The upper half of a quadcopter's body carries everything else; 50,000 are needed a year. From the ground midway between rotors, nose toward −y: 16.4 mm motor bases with hidden wires sit at (±56, ±63), z 26.6, on four M2 screws round a 12 mm circle, under 18 mm bells that start at z 31.5; 16 mm light boards hang below, tops at z 21.1, by two 1.4 mm holes 13 mm apart; the fin of each light's lens, 3.4 × 2.2 mm, rises to z 25 with its outer face 11.5 mm outboard of the motor; the lower shell closes at z 21.5, screwed 19.5 and 39 mm inboard of each motor along 55° from x; boards on a 30.5 mm square need seats at z 23 and 31.4; a 52.4 × 97.2 mm canopy lands at z 32.6, screwed at (±19, −28) and (±19, 30); a 17.6 × 15.6 mm camera holder, 28.4 mm wide over its ears, looks out at z 21; it and a 30 × 15 mm video board, centred at (0, −28), go in from above; cooling air enters at the tail. Each motor lifts 1.2 N; the 0.22 kg aircraft may fall 1 m onto its belly.

Four motors must stay in line after a fall, so deck, arms and pods are one piece with no joints. It is injection moulded in PC-ABS for toughness, hollow and open below, with 1.2 mm body walls and 1.3 mm arm walls. Slides form only the nose and tail.

Flight loads are small: 1.2 N at 46 mm gives 55 N·mm, about 2 MPa in the arm. For the fall, each arm gets a rib 1 mm thick and 3.7 mm deep, which ties its two 4 mm screw bosses together.

A collar surrounds each motor base with 0.2 mm of room at its foot and stops at z = 31, 0.5 mm below the turning bell. A hump beside it covers the motor's wires on their way into the arm.

The boards' bosses stand back to back on the deck. The nose dips below the seam in a tongue, so the whole camera window lies in this one piece. The 31 mm wide notch behind it lets the camera and the video board in from above.

The model, in build123d:

```python
"""Upper frame."""

import functools
import math
from build123d import *

MOTOR_X, MOTOR_Y = 56, 63
CORNERS = ((1, -1), (-1, -1), (-1, 1), (1, 1))  # front left, front right, rear right, rear left
ARM_ANGLE = 55
WALL, ARM_WALL, RIB = 1.2, 1.3, 1.0
DRAFT, SKIN_DRAFT = 1, 2
PLAY = 0.2
BELLY_Z = 1
ARM_BOTTOM_Z = 18.1
SEAM_Z = 21.5
ARM_TOP_Z = 27.5
DECK_Z = 29
RIM_Z = 32.6
WAIST_Z = DECK_Z - WALL / 2
SIDE_R = 600
HULL_BELLY = (25.4, 43.8, 10, 58)
HULL_WAIST = (26.3, 48.7, 13, 72)
HULL_RIM = (26.2, 48.6, 13, 72)
BELLY_EDGE_R = 5
SHOULDER = (30.3, 38.3, 2.8, 2000)
SHOULDER_TOP_R = 2.1
SHOULDER_BLEND_R = 0.8
POD_D, ARM_LENGTH, ARM_TIP_W, ARM_ROOT_W, ARM_FLARE_R = 21, 61, 11.8, 14.2, 20
ARM_TOP_R = 1.3
POD_TOP_Z, SLOPE_FOOT_X, SLOPE_TOP_X = 26.4, -6.4, -17.2
COLLAR_D, COLLAR_BORE, COLLAR_Z = 19.7, 16.8, 31
HUMP_W, HUMP_REACH, HUMP_Z = 6.2, 15.3, 29
ROOT_BLEND_R, COLLAR_BLEND_R, HUMP_BLEND_R = 1, 1.5, 0.4
COMB_Z, COMB_SLOT_Y, COMB_SLOT_W, PLUG_WAY_W = 22.2, 3.6, 1.2, 2.6  # the wires' guide in each arm, and the way for the motor's plug
INLETS, INLET_PITCH, INLET_W, INLET_H, INLET_Z = 9, 3.4, 1.8, 7, 26.5
WINDOW_W, WINDOW_H, WINDOW_R, CAMERA_Z = 18, 16, 2, 21
TONGUE_W, TONGUE_Z, TONGUE_R, TONGUE_TOP_R, TONGUE_LEAN = 28, 10.7, 6, 1.2, 6
CHIN_Y = -39.5
SEAT_Z = 26.6
MOUNT_PCD = 12
MOUNT_CLEAR = 2.3
CLIP_RELIEF_D = 6
WIRE_SLOT_R = 4.3
LENS_FLANGE_H = 1
FIN_W, FIN_REACH, FIN_T, FIN_Z = 3.4, 11.5, 2.2, 25
POD_FLOOR_Z = ARM_BOTTOM_Z + WALL
LIGHT_Z = POD_FLOOR_Z + LENS_FLANGE_H
LIGHT_T = 0.8
PEG_Y = 6.5
PEG_D = 1.2
PEG_POST_D = 2.4
BOSS_D = 4
PILOT_D = 1.3
CLEAR_D = 2
ARM_SCREW_XS, ARM_RIB_H, ARM_RIB_XS = (-19.5, -39), 3.7, (-50, -15)  # the rib runs through both bosses
ARM_MIDDLE_X = sum(ARM_SCREW_XS) / 2
CANOPY_POSTS = [(x, y) for x in (-19, 19) for y in (-28, 30)]
STACK_PITCH = 30.5
STACK = [(sx * STACK_PITCH / 2, sy * STACK_PITCH / 2) for sx, sy in CORNERS]
ESC_T = 1.2
ESC_Z = 21.8
DAMPER_Z = 31.4
DAMPER_D = 5.4
NOTCH_W, NOTCH_Y, SPRUE_HOLE_D = 31, -20, 5  # openings in the deck
ARMS = [Location((sx * MOTOR_X, sy * MOTOR_Y, 0), (0, 0, sy * (90 - sx * (90 - ARM_ANGLE)))) for sx, sy in CORNERS]
FAR = 120


def slab(x0, x1, y0, y1, z0, z1):
    """A box between its faces."""
    return Solid.make_box(abs(x1 - x0), abs(y1 - y0), abs(z1 - z0), Plane((min(x0, x1), min(y0, y1), min(z0, z1))))


def post(x, y, d, tip_z, root_z, draft=DRAFT):
    """An upright boss or core pin, d across at its tip and wider at its root."""
    height = abs(root_z - tip_z)
    plane = Plane((x, y, tip_z), z_dir=(0, 0, root_z - tip_z))
    return Solid.make_cone(d / 2, d / 2 + height * math.tan(math.radians(draft)), height, plane) if draft else Solid.make_cylinder(d / 2, height, plane)


def pilot(x, y, floor_z, mouth_z, d=PILOT_D):
    """A cored hole for a thread-forming screw."""
    return post(x, y, d, floor_z, mouth_z, DRAFT / 2)


def rib(x0, x1, y0, y1, tip_z, root_z, draft=DRAFT / 2):
    """An upright rib or pocket with these edges at its tip, wider at its root."""
    grow = 2 * abs(root_z - tip_z) * math.tan(math.radians(draft))
    with BuildPart() as part:
        with BuildSketch(Plane(((x0 + x1) / 2, (y0 + y1) / 2, root_z), x_dir=(1, 0, 0), z_dir=(0, 0, tip_z - root_z))):
            Rectangle(abs(x1 - x0) + grow, abs(y1 - y0) + grow)
        extrude(amount=abs(root_z - tip_z), taper=draft)
    return part.part


def creases(edges, first, second):
    """The edges along which the skins of two bodies meet, without those that lie in the seam."""
    box, skins = first.bounding_box(optimal=False), (first.shell(), second.shell())
    near = [edge for edge in edges if all(low < at < high for low, at, high in zip(box.min, edge @ 0.5, box.max))]
    return [edge for edge in near if abs((edge @ 0.5).Z - SEAM_Z) > 0.01 and all(skin.distance_to(edge @ 0.5) < 0.001 for skin in skins)]


def plan(outline, z, inset=0.0):
    """An oblong with bowed sides and ends and round corners, at height z."""
    half_w, half_l, corner_r, end_r = (size - inset for size in outline)
    side_r, x, y = SIDE_R - inset, half_w, half_l
    for _ in range(30):
        x = half_w - side_r + math.sqrt(side_r**2 - y**2)
        y = half_l - end_r + math.sqrt(end_r**2 - x**2)
    with BuildSketch(Plane.XY.offset(z)) as sketch:
        with BuildLine():
            ThreePointArc((x, -y), (half_w, 0), (x, y))
            ThreePointArc((x, y), (0, half_l), (-x, y))
            ThreePointArc((-x, y), (-half_w, 0), (-x, -y))
            ThreePointArc((-x, -y), (0, -half_l), (x, -y))
        make_face()
        fillet(sketch.vertices(), corner_r)
    return sketch.sketch.face()


def hull_outline(z):
    """The hull's outline at a height between belly and waist."""
    down = (WAIST_Z - z) / (WAIST_Z - BELLY_Z)
    share = 0.3 * down + 0.7 * down**3
    return tuple(high + (low - high) * share for low, high in zip(HULL_BELLY, HULL_WAIST))


@functools.cache
def hull(inset=0.0):
    """Battery, chin, nose and tail as one body up to the canopy's seam; with an inset, the room in it, open at the top."""
    with BuildPart() as part:
        heights = [BELLY_Z + inset + (WAIST_Z - BELLY_Z - inset) * k / 3 for k in range(4)]
        loft([plan(hull_outline(z), z, inset) for z in heights])
        fillet(part.faces().sort_by(Axis.Z)[0].edges(), BELLY_EDGE_R - inset)
        rim = plan(HULL_WAIST, RIM_Z + 1, inset - 0.06) if inset else plan(HULL_RIM, RIM_Z)
        loft([plan(HULL_WAIST, WAIST_Z, inset), rim], ruled=True)
    return part.part


@functools.cache
def shoulder_top(inset=0.0):
    """The shoulders and the deck between them, above the seam."""
    with BuildPart() as part:
        rises = [(DECK_Z - inset - SEAM_Z) * k / 2 for k in range(3)]
        loft([plan(SHOULDER, SEAM_Z + rise, inset + rise * math.tan(math.radians(SKIN_DRAFT))) for rise in rises])
        fillet(part.faces().sort_by(Axis.Z)[-1].edges(), max(SHOULDER_TOP_R - inset, 0.5))
    return part.part


def arm_plan(inset):
    """An arm that flares into its pod, at the seam."""
    with BuildSketch(Plane.XY.offset(SEAM_Z)) as sketch:
        Circle(POD_D / 2 - inset)
        tip, root = ARM_TIP_W / 2 - inset, ARM_ROOT_W / 2 - inset
        Polygon((0, -tip), (0, tip), (-ARM_LENGTH, root), (-ARM_LENGTH, -root), align=None)
        fillet([v for v in sketch.vertices() if -POD_D / 2 < v.X < 0], ARM_FLARE_R + inset)
    return sketch.sketch.face()


def flanks(face):
    """The edges round an arm's top or bottom, without the one across its root."""
    return [edge for edge in face if edge.center().X > 1 - ARM_LENGTH]


@functools.cache
def arm_top(inset=0.0):
    """An arm above the seam; its back falls gently toward the pod."""
    with BuildPart() as part:
        extrude(arm_plan(inset), ARM_TOP_Z - inset - SEAM_Z, taper=SKIN_DRAFT)
        with BuildSketch(Plane.XZ):
            with BuildLine():
                top, low = ARM_TOP_Z - inset, POD_TOP_Z - inset
                middle = ((SLOPE_FOOT_X + SLOPE_TOP_X) / 2, (top + low) / 2)
                TangentArc((SLOPE_TOP_X, top), middle, tangent=(1, 0))
                TangentArc((SLOPE_FOOT_X, low), middle, tangent=(-1, 0))
                Polyline((SLOPE_FOOT_X, low), (POD_D, low), (POD_D, top + 1), (SLOPE_TOP_X, top + 1), (SLOPE_TOP_X, top))
            make_face()
        extrude(amount=POD_D, both=True, mode=Mode.SUBTRACT)
        if not inset:
            backs = [face for face in part.faces() if face.normal_at().Z > 0.9]
            sides = [edge for face in part.faces() if abs(face.normal_at().Z) < 0.1 for edge in face.edges()]
            fillet(flanks([edge for face in backs for edge in face.edges() if edge in sides]), ARM_TOP_R)
    return part.part


def tongue(grow=0.0):
    """The frame's tongue round the camera window, as seen from the front and drawn through the nose."""
    top, foot = TONGUE_W / 2 + grow, TONGUE_W / 2 + grow - (SEAM_Z - TONGUE_Z) * math.tan(math.radians(TONGUE_LEAN))
    with BuildPart() as part:
        with BuildSketch(Plane.XZ.offset(-CHIN_Y + 2)) as sketch:
            Polygon((-foot, TONGUE_Z - grow), (foot, TONGUE_Z - grow), (top, SEAM_Z), (top + 3, SEAM_Z), (top + 3, SEAM_Z + 1), (-top - 3, SEAM_Z + 1), (-top - 3, SEAM_Z), (-top, SEAM_Z), align=None)
            fillet([v for v in sketch.vertices() if v.Y < SEAM_Z - 1], TONGUE_R + grow)
            fillet([v for v in sketch.vertices() if abs(v.Y - SEAM_Z) < 0.01 and abs(v.X) < top + 1], TONGUE_TOP_R - grow)
        extrude(amount=12)
    return part.part


def camera_window():
    with BuildPart() as part:
        with BuildSketch(Plane((0, CHIN_Y - 5, CAMERA_Z), x_dir=(1, 0, 0), z_dir=(0, -1, 0))):
            RectangleRounded(WINDOW_W, WINDOW_H, WINDOW_R)
        extrude(amount=12)
    return part.part


def wire_way():
    """The channel under a hump, from the motor's seat into the arm."""
    return rib(WALL - HUMP_REACH, -WIRE_SLOT_R - 0.7, 1 - HUMP_W / 2, HUMP_W / 2 - 1, HUMP_Z - 1, SEAM_Z + 1)


def wire_comb():
    """A wall across an arm, with a slot on each side of the rib that keeps the wires off seam and bosses."""
    inner, outer, wall = COMB_SLOT_Y - COMB_SLOT_W / 2, COMB_SLOT_Y + COMB_SLOT_W / 2, ARM_TIP_W / 2 - 0.2
    return [rib(ARM_MIDDLE_X - RIB / 2, ARM_MIDDLE_X + RIB / 2, y0, y1, COMB_Z, ARM_TOP_Z - ARM_WALL + 0.15) for y0, y1 in ((-wall, -outer), (-inner, inner), (outer, wall))]


@functools.cache
def arm_upper_half():
    """An arm of the frame, hollow, with collar, hump, motor seat, bosses, rib and comb."""
    ceiling, pod_ceiling = ARM_TOP_Z - ARM_WALL, POD_TOP_Z - ARM_WALL
    collar = post(0, 0, COLLAR_D - 0.3, COLLAR_Z, pod_ceiling + 0.3, SKIN_DRAFT)
    with BuildPart() as hump:
        add(rib(-HUMP_REACH, -COLLAR_BORE / 2 + 1, -HUMP_W / 2, HUMP_W / 2, HUMP_Z, POD_TOP_Z - 0.5, SKIN_DRAFT))
        fillet([edge for edge in hump.edges() if edge.center().Z > POD_TOP_Z and edge.center().X < -COLLAR_BORE / 2], 0.6)
    with BuildPart() as pod:
        add([arm_top(), collar])
        fillet(creases(pod.edges(), collar, arm_top()), COLLAR_BLEND_R)
    with BuildPart() as part:
        add([pod.part, hump.part])
        fillet(creases(part.edges(), hump.part, pod.part), HUMP_BLEND_R)
        add([arm_top(ARM_WALL), post(0, 0, COLLAR_BORE, SEAT_Z, COLLAR_Z, SKIN_DRAFT)], mode=Mode.SUBTRACT)
        add(wire_way(), mode=Mode.SUBTRACT)
        add([post(x, 0, BOSS_D, SEAM_Z, ceiling + 0.3) for x in ARM_SCREW_XS])
        add([rib(*ARM_RIB_XS, -RIB / 2, RIB / 2, ceiling - ARM_RIB_H, ceiling + 0.2), *wire_comb()])
        add([post(0, y, PEG_POST_D, LIGHT_Z + LIGHT_T, pod_ceiling + 0.3) for y in (-PEG_Y, PEG_Y)])
        add([post(0, y, PEG_D, POD_FLOOR_Z + PLAY, LIGHT_Z + LIGHT_T, 0) for y in (-PEG_Y, PEG_Y)])
        add([pilot(x, 0, ceiling, SEAM_Z) for x in ARM_SCREW_XS], mode=Mode.SUBTRACT)
        add(rib(FIN_REACH - FIN_T - 0.6, FIN_REACH + 1, -FIN_W / 2, FIN_W / 2, FIN_Z + 0.05, SEAM_Z - 1, SKIN_DRAFT), mode=Mode.SUBTRACT)
        with BuildSketch(Plane.XY.offset(pod_ceiling - 0.1)):
            Circle(CLIP_RELIEF_D / 2)
            Rectangle(MOUNT_PCD / 2, PLUG_WAY_W, align=(Align.MAX, Align.CENTER))
            with PolarLocations(MOUNT_PCD / 2, 4, 45):
                Circle(MOUNT_CLEAR / 2)
        extrude(amount=SEAT_Z - pod_ceiling + 0.2, mode=Mode.SUBTRACT)
    return part.part


def tail_inlets():
    with BuildPart() as part:
        with BuildSketch(Plane.XZ.offset(-SHOULDER[1] - 5)):
            with Locations((0, INLET_Z)):
                with GridLocations(INLET_PITCH, 0, INLETS, 1):
                    SlotOverall(INLET_H, INLET_W, rotation=90)
        extrude(amount=-10)
    return part.part


deck_under = DECK_Z - WALL
with BuildPart() as hoop:
    add([slab(-FAR, FAR, -FAR, FAR, SEAM_Z, FAR), tongue()])
    add(hull(), mode=Mode.INTERSECT)
    add([hull(WALL), camera_window(), tail_inlets()], mode=Mode.SUBTRACT)
with BuildPart() as body:
    add([hoop.part, shoulder_top()])
    fillet(creases(body.edges(), hull(), shoulder_top()), SHOULDER_BLEND_R)
    add(shoulder_top(WALL), mode=Mode.SUBTRACT)
    add([place * arm_top(ARM_WALL) for place in ARMS], mode=Mode.SUBTRACT)
with BuildPart() as arms:
    add([place * arm_upper_half() for place in ARMS])
    add(shoulder_top(WALL / 2), mode=Mode.SUBTRACT)
with BuildPart() as part:
    add([body.part, arms.part])
    fillet([edge for place in ARMS for edge in creases(part.edges(), shoulder_top(), place * arm_top())], ROOT_BLEND_R)
    for x, y in STACK:
        add([post(x, y, BOSS_D, ESC_Z + ESC_T, deck_under + 0.2), post(x, y, DAMPER_D - 0.4, DAMPER_Z, DECK_Z - 0.2)])
    add([pilot(x, y, WAIST_Z - 1, mouth) for x, y in STACK for mouth in (ESC_Z, DAMPER_Z)], mode=Mode.SUBTRACT)
    add([post(x, y, CLEAR_D, deck_under, DECK_Z, 0) for x, y in CANOPY_POSTS], mode=Mode.SUBTRACT)
    add([slab(-NOTCH_W / 2, NOTCH_W / 2, CHIN_Y, NOTCH_Y, SEAM_Z, DECK_Z), post(0, 0, SPRUE_HOLE_D, deck_under, DECK_Z, 0)], mode=Mode.SUBTRACT)

result = part.part
```
